- Turns an X-ray detector or a collimator through ±90° about the beam, at 15°/s.
- Driven wheel: 90 teeth, module 1.5, 20°, face 12. Its axis is the datum, and the motor's axis lies 81 from it.
- Motor shaft: 8 diameter, seat 11.5 long, its shoulder level with the wheel's near face. Key 2 wide, 0.8 above the shaft, 9 long. M3 end screw with a 12 washer.
- Torque at the wheel: 20 Nm rated, 30 Nm peak, reversing.
- Room round the motor's axis: radius 22.
- Lightly greased under a cover; 400 a year.

With 81 between the axes and a wheel of 67.5 pitch radius, 13.5 remains for the pinion: 18 teeth of module 1.5, and a reduction of 5. Eighteen is just above the 17 at which 20° teeth start to be undercut, so no profile shift is needed. The tip diameter of 30 stays well inside the room.

At 30 Nm the tooth force is 444 N, or 80 MPa at the root over the full face of 12. The small key is loaded harder: 6 Nm on an 8 shaft is 1,500 N on 9 x 0.8, about 210 MPa. That, with the reversing, speaks for 42CrMo4.

The pinion is turned, hobbed and broached as a plain disc without a hub. Its face of 12 matches the wheel and stands 0.5 past the shaft seat, so the end washer clamps it. Over the keyway, 6.6 of steel remains to the tooth root.

CAD program (build123d, mm):

```python
"""Turntable pinion. The origin lies on the motor's axis, 81 from the wheel's, at the shaft's shoulder; z points to the end screw."""

import functools
import math
from collections import namedtuple
from build123d import *

Gear = namedtuple("Gear", "module teeth face")
TURN_PINION = Gear(1.5, 18, 12)
BACKLASH = 0.06  # of the module, off each wheel
Gearmotor = namedtuple("Gearmotor", "box motor length shaft key shoulder seat screw square end roll", defaults=[0])
TURN_MOTOR = Gearmotor(32, 30, 60, 8, 2, 34, 12, 3, 24, 3)
FIT = 0.04
SIDES = (-1, 1)  # the two flanks of a tooth gap


def sin(angle):
    return math.sin(math.radians(angle))


def cos(angle):
    return math.cos(math.radians(angle))


def pitch_r(gear):
    return gear.module * gear.teeth / 2


Bow = namedtuple("Bow", "x y")  # in an outline: the edge between its neighbours is an arc through this point
Turned = namedtuple("Turned", "outside inside")  # steps of (diameter, from, to) along z


def block(x, y, z, mode=Mode.ADD):
    with Locations((sum(x) / 2, sum(y) / 2, sum(z) / 2)):
        Box(abs(x[1] - x[0]), abs(y[1] - y[0]), abs(z[1] - z[0]), mode=mode)


def keyway(motor, length):
    """DIN 6885, toward +x."""
    block((0, key_top(motor) + 0.2), (-motor.key / 2 - FIT / 2, motor.key / 2 + FIT / 2), (0, length), Mode.SUBTRACT)


def key_top(motor):
    return motor.shaft / 2 + 0.4 * motor.key


def outline(points, radius=0):
    """A closed sketch through the points, its corners rounded."""
    edges = []
    for before, point, after in zip([points[-1], *points], points, [*points[1:], points[0]]):
        if isinstance(point, Bow):
            edges.append(Edge.make_three_point_arc(before, tuple(point), after))
        elif not isinstance(after, Bow):
            edges.append(Edge.make_line(point, after))
    face = Face(Wire(edges))
    face = face.fillet_2d(radius, face.vertices()) if radius else face
    return face if face.normal_at().Z > 0 else -face


def slab(face, plane, thickness, mode=Mode.ADD):
    extrude(plane.location * face, amount=thickness, dir=plane.z_dir, mode=mode)


def lathe_section(piece, lead_in=1):
    """The half section of a turned piece as (r, z) points, anticlockwise, every outer corner chamfered."""
    corners = [(d / 2, z) for d, *ends in piece.outside for z in ends] + [(d / 2, z) for d, *ends in piece.inside[::-1] for z in ends[::-1]]
    points = []
    for before, corner, after in zip(corners[-1:] + corners, corners, corners[1:] + corners[:1]):
        a, b = Vector(*before) - Vector(*corner), Vector(*after) - Vector(*corner)
        if corner[0] and b.cross(a).Z > 0:
            points += [tuple(Vector(*corner) + edge.normalized() * lead_in)[:2] for edge in (a, b)]
        else:
            points.append(corner)
    return points


def turn(piece, lead_in=1):
    revolve(Plane.XZ.location * outline(lathe_section(piece, lead_in)), Axis.Z)


def tip_d(gear):
    return gear.module * (gear.teeth + 2)


@functools.cache
def tooth_gaps(gear):
    """Involute gaps of 20 degrees, 2.25 modules deep; a tooth points along +x."""
    pitch, root, over = pitch_r(gear), pitch_r(gear) - 1.25 * gear.module, tip_d(gear) / 2 + 0.2
    base = pitch * cos(20)
    involute = lambda r: math.sqrt(max((r / base) ** 2 - 1, 0)) - math.acos(min(base / r, 1))
    point = lambda r, s: (r * math.cos(half := (math.pi / 2 + BACKLASH) / gear.teeth - involute(pitch) + involute(r)), s * r * math.sin(half))
    low = max(base, root)
    flanks = [[*([point(root, s)] if low > root else []), point(low, s), Bow(*point((low + over) / 2, s)), point(over, s)] for s in SIDES]
    gap = [*flanks[0][::-1], *flanks[1]]
    turned = lambda p, a: (Bow if isinstance(p, Bow) else lambda *xy: xy)(p[0] * cos(a) - p[1] * sin(a), p[0] * sin(a) + p[1] * cos(a))
    teeth = outline([turned(p, 360 * (k + 0.5) / gear.teeth) for k in range(gear.teeth) for p in gap])
    return Face(Wire.make_circle(over + 5), [teeth.outer_wire()])


def hob(gear, z):
    slab(tooth_gaps(gear), Plane.XY.offset(z), gear.face, Mode.SUBTRACT)


TURN_PINION_BLANK = Turned([(tip_d(TURN_PINION), 0, TURN_PINION.face)], [(TURN_MOTOR.shaft, 0, TURN_PINION.face)])

with BuildPart() as pinion:
    turn(TURN_PINION_BLANK, 0.5)
    hob(TURN_PINION, 0)
    keyway(TURN_MOTOR, TURN_PINION.face)

result = pinion.part
```
